The white ABS cover of a measuring machine's column has a large flat sloping front that looks hollow in raking light, and this part should give it a swelling of 10 to 15 mm that dies away at the crease above. With zero at the slope's lower right corner, the flat is 295 mm wide at the foot and 245 at the crease, 434 mm up the slope, its right edge straight but 4 mm further in at the crease, and its left edge leaning in by 46 mm, with a 12 mm rounding; a strip along the foot covers the first 19.3 mm and ends there in a face square to the slope, 12.7 mm high. The cover leaves its forming tool sideways, so it can't have the swelling itself; the part bears no load, is wiped clean, stands indoors, and 200 are needed a year.

Since the cover can't be drawn with a bulge on its front, the bulge is a separate shell, thermoformed in ABS like the cover and joined to it with solvent cement. One simple tool is enough for 200 a year.

Across its width the shell is an arc that rises 12 mm. It is about 277 mm wide at the foot and 228 at the crease, and so follows the narrowing face up to its rounded left edge.

At the top a sloping facet, 62 mm long in the middle, brings the arc down to nothing at the crease. Where facet and arc meet, the edge draws a crescent. The foot is open and ends on the strip.

The wall is 2.8 mm. Because the arc meets the cover at a shallow angle, trimming the back flat leaves a rim some 14 to 17 mm wide, which is ample for the cement.

The model, in build123d:

```python
"""Column crown."""

import math
from build123d import *

SHELL_DRAFT = 2
COLUMN_COVER_Z = (857, 1533)
COLUMN_CREASE_Z = 1275
COLUMN_FLARE = 116
TOE_H = 22
CROWN_H, CROWN_T, CROWN_FACET, CROWN_X = 12, 2.8, 62, ((-281, -2), (-228, -7))  # the flare's crown, the crescent under the crease, and its edges at the foot and past the crease
FLARE_ANGLE = math.atan(COLUMN_FLARE * math.cos(math.radians(SHELL_DRAFT)) / (COLUMN_CREASE_Z - COLUMN_COVER_Z[0]))
CROWN_Z = ((TOE_H - CROWN_H * math.sin(FLARE_ANGLE)) / math.cos(FLARE_ANGLE), (COLUMN_CREASE_Z - COLUMN_COVER_Z[0]) / math.cos(FLARE_ANGLE))  # along the flare
RIGHT, BACK, UP = Vector(1, 0, 0), Vector(0, 1, 0), Vector(0, 0, 1)
CUT = Mode.SUBTRACT


def outline(points):
    """A sketch through corners (u, v) or (u, v, radius)."""
    corners, ends = [Vector(*p[:2]) for p in points], []
    for k, corner in enumerate(corners):
        radius = points[k][2] if len(points[k]) > 2 else 0
        before, after = (corners[k - 1] - corner).normalized(), (corners[(k + 1) % len(corners)] - corner).normalized()
        half = math.radians(before.get_angle(after)) / 2
        middle = corner + (before + after).normalized() * (radius / math.sin(half) - radius) if radius else None
        ends.append((corner + before * (radius / math.tan(half)), middle, corner + after * (radius / math.tan(half))))
    with BuildSketch() as sketch:
        with BuildLine():
            for k, (start, middle, end) in enumerate(ends):
                if (ends[k - 1][2] - start).length > 1e-6:
                    Line(ends[k - 1][2], start)
                if middle is not None:
                    ThreePointArc(start, middle, end)
        make_face()
    return sketch.face()


def span(size, middle=0):
    return (middle - size / 2, middle + size / 2)


def prism(axis, points, along, mode=Mode.ADD):
    """Extrudes corners along an axis: (y, z) along X, (x, z) along Y, (x, y) along Z."""
    plane, way = {"X": (Plane.YZ, RIGHT), "Y": (Plane.XZ, BACK), "Z": (Plane.XY, UP)}[axis]
    extrude(Pos(way * along[0]) * (plane * outline(points)), amount=along[1] - along[0], dir=way, mode=mode)


def column_crown_form(inset, over=0):
    """The crown's outside, or the room inside it; z runs up the flare, and over carries it on past its open edges."""
    (low, top), slope = CROWN_Z, CROWN_FACET / CROWN_H
    crease = top - inset * math.hypot(1, slope)
    with BuildPart() as form:
        for z, (left, right) in zip((0, top + CROWN_FACET), CROWN_X):
            radius = (right - left) ** 2 / (8 * CROWN_H) + CROWN_H / 2
            with BuildSketch(Plane.XY.offset(z)), Locations(((left + right) / 2, radius - CROWN_H)):
                Circle(radius - inset)
        loft(ruled=True)
        prism("X", [(over, low - 1.5 * over), (over, crease + over * slope), (-2 * CROWN_H, crease - 2 * CROWN_FACET), (-2 * CROWN_H, low - over)], span(1000), Mode.INTERSECT)
    return form.part


with BuildPart() as crown:  # the cover can't leave its tool with the crown on it, so this is formed apart and cemented on
    add(column_crown_form(0))
    add(column_crown_form(CROWN_T, 5), mode=CUT)

result = crown.part
```
